Two steel pegs hang under the footrest of a barber chair. If a client's step tips the chair forward, they meet the floor and catch it. Each needs a foot that protects the floor and does not slip.

- The peg is 22 mm across and ends in a shoulder with a spigot, 14 mm across and 19 mm long.
- With the seat at its lowest, the shoulder's middle is 31 mm above the floor and the peg leans 6° from upright.
- The chair tips over the rim of its round base, 340 mm from the axis on which it turns. The shoulder's middle is 394 mm in front of that axis.
- In normal use the foot must clear the floor, as the chair turns; the chair should tip only slightly before it lands.
- Load: up to 1,800 N for a moment, if a heavy client stands over one peg.
- Wet, soapy floors.
- It must stay on without glue and be replaceable.
- 2,400 a year.

Grip on a wet floor and no scratches call for rubber, moulded as a simple cap 28 mm long. On the leaning peg that leaves about 2.5 mm to the floor. The foot lands only about 50 mm in front of the base's rim, so the chair tips about 3° first. A 26 mm cap would leave about 4.5 mm: enough to turn freely, but the chair would tip about 5°, which is not slight. With the smaller gap, try with a heavy client in the chair that it still turns clear.

The hole is 13.4 mm across for the 14 mm spigot, so the cap grips by its own stretch and can be pulled off when worn. Outside it matches the peg's 22 mm at the top and tapers to 19 mm, which also helps it out of the mould. The bottom edge is rounded to 2 mm, as the lean makes it land on that edge.

The hole is 20 mm deep, 1 mm more than the spigot. A light step is carried by the sleeve under the shoulder. A heavy one closes that 1 mm, and the spigot then presses on the 8 mm thick floor of the cap. At 1,800 N that is about 12 MPa, high for rubber, so it needs a test.

CAD program (OpenSCAD, mm):

```openscad
// Peg tip.

$fn = 96;

PEG_D = 22;
PEG_SPIGOT = 14;
TIP_L = 28;
TIP_FLOOR = 8;

END_R = 9.5;
END_FILLET = 2;
RIM_FILLET = 0.5;
BORE_R = PEG_SPIGOT / 2 - 0.3;
eps = 0.01;

// Centre of a fillet of radius r at height z, tangent to the tapered side
slope = (PEG_D / 2 - END_R) / TIP_L;
function fillet_x(r, z) = PEG_D / 2 + slope * z - r * sqrt(1 + slope * slope);

module fillet_circle(r, z) {
    translate([fillet_x(r, z), z])
        circle(r = r);
}

module outline() {
    hull() {
        translate([0, -TIP_L])
            square([BORE_R, TIP_L]);
        fillet_circle(END_FILLET, END_FILLET - TIP_L);
        fillet_circle(RIM_FILLET, -RIM_FILLET);
    }
}

module body() {
    rotate_extrude()
        difference() {
            outline();
            translate([-eps, TIP_FLOOR - TIP_L])
                square([BORE_R + eps, TIP_L - TIP_FLOOR + eps]);
        }
}

body();
```
